- Holds a drying bag on the floor of a welded SF6 switchgear tank for life. Without it the bag could wander among parts at 12 kV when the tank is moved.
- The bag is soft fabric with 250 g of molecular sieve, 140 x 70 x 30 mm. It lies flat, with its long side along the tank's back.
- It takes up moisture from the air, so it goes in last, from the open back of the tank, just before the lid is welded on. No tool should be needed.
- The tank's floor is 3 mm stainless steel, and must not be pierced.
- A leg of the switch's rear plate stands 22 mm behind the cage. It covers 24 mm of the cage's mouth, at the end nearer the tank's side wall.
- Gas has to reach the bag freely.
- The nearest live bar is 143 mm above the floor, and 40 mm of gas must stay clear below it.
- 120 a year, one to a tank.

The bag arrives when everything else is already in the tank, so the cage is welded down early and left open toward the back.

- **Shape.** One 1.5 mm sheet is folded into a bridge, 40 mm high inside and 142.5 mm long between its legs. Two 20 mm feet are welded to the floor, so nothing pierces it.
- **Lips.** The front lip comes down to 8 mm above the floor and stops the bag. The rear one is only 12 mm deep and leaves 28 mm open. The soft bag is squeezed under it by hand, slantwise and with the end behind the leg first, settles at some 36 mm and can't slide back out. Under a 7 mm lip, with 33 mm open, it could: spread over the whole cage, the sieve lies only 34 mm high.
- **Gas.** Six 16 mm holes in the top, the gap under the front lip and the open back let gas reach the sieve.
- **Height.** At 41.5 mm the cage stays far below the 103 mm at which the live bar's gas gap would begin.
- **Volume.** Poured, sieve weighs about 0.7 g/cm³, so 250 g fill 357 cm³. The brief's bag, 30 mm high, holds only 294 cm³, or 206 g, and a cage to suit it 312 cm³. So the cage holds 142.5 x 73 x 40 mm, or 416 cm³, and the bag's designer is asked for a bag of 140 x 70 x 40 mm, which holds 392 cm³.

304 welds to the stainless floor and needs no coating, which the weld would burn. Laser and brake need no special tool.

The model, in build123d:

```python
"""Desiccant cage."""

from functools import cache
from math import atan2, cos, degrees, dist, radians, sin
from build123d import *

def polar(radius, angle, centre=(0, 0)):
    return centre[0] + radius * cos(radians(angle)), centre[1] + radius * sin(radians(angle))


def heading(start, end):
    return degrees(atan2(end[1] - start[1], end[0] - start[0]))


SKIN = 1.5
DESICCANT = (140, 70, 40)  # the bag; its 250 g of sieve fill 357 cm3
WAYS = {"X": (1, 0, 0), "Y": (0, 1, 0), "Z": (0, 0, 1)}
CUT = Mode.SUBTRACT


def across(axis, at):
    """The sketch plane square to an axis. Its coordinates are y, z for X; x, z for Y; x, y for Z."""
    return {"X": Plane.YZ.offset(at), "Y": Plane.XZ.offset(-at), "Z": Plane.XY.offset(at)}[axis]


def outline(corners):
    """A sketch through corners (a, b) or (a, b, radius)."""
    with BuildSketch() as sketch:
        with BuildLine():
            Polyline(*[c[:2] for c in corners], close=True)
        make_face()
        for radius in sorted({c[2] for c in corners if len(c) > 2}):
            spots = [c[:2] for c in corners if c[2:] == (radius,)]
            fillet([v for v in sketch.vertices() if any(dist((v.X, v.Y), s) < 1e-4 for s in spots)], radius)
    return sketch.sketch


def circles(places, d):
    with BuildSketch() as sketch:
        with Locations(*places):
            Circle(d / 2)
    return sketch.sketch


def pull(sketch, axis, start, end, mode=Mode.ADD):
    """Extrudes a sketch along an axis."""
    extrude(across(axis, start) * sketch, amount=end - start, dir=WAYS[axis], mode=mode)


def drill(axis, d, start, end, places=((0, 0),)):
    pull(circles(places, d), axis, start, end, CUT)


def fold(axis, line, t, start, end, radius=None):
    """Sheet of thickness t, bent along its middle line about the axis; the inside radius is t if not given."""
    radius = radius or t
    ways = [heading(a, b) for a, b in zip(line, line[1:])]
    sides = {1: [], -1: []}
    for point, before, after in zip(line, ways[:1] + ways, ways + ways[-1:]):
        bend = (after - before + 180) % 360 - 180
        for side, corners in sides.items():
            corner = polar(side * t / 2 / cos(radians(bend / 2)), before + bend / 2 + 90, point)
            corners.append((*corner, radius if bend * side > 0 else radius + t) if bend else corner)
    pull(outline(sides[1] + sides[-1][::-1]), axis, start, end)


@cache
def make_desiccant_cage():
    m, (length, width, height) = SKIN / 2, DESICCANT
    leg, foot, lip, top = length / 2 + 2, length / 2 + 22, width / 2 + 3 * m, height + m
    with BuildPart() as part:
        fold("Y", [(-foot, m), (-leg, m), (-leg, top), (leg, top), (leg, m), (foot, m)], SKIN, -width / 2, width / 2)
        fold("X", [(-lip, 8), (-lip, top), (lip, top), (lip, height - 12)], SKIN, 10 - length / 2, length / 2 - 10)
        drill("Z", 16, height, height + SKIN, [(30 * i, 15 * j) for i in (-1, 0, 1) for j in (-1, 1)])
    return part.part


result = make_desiccant_cage()
```
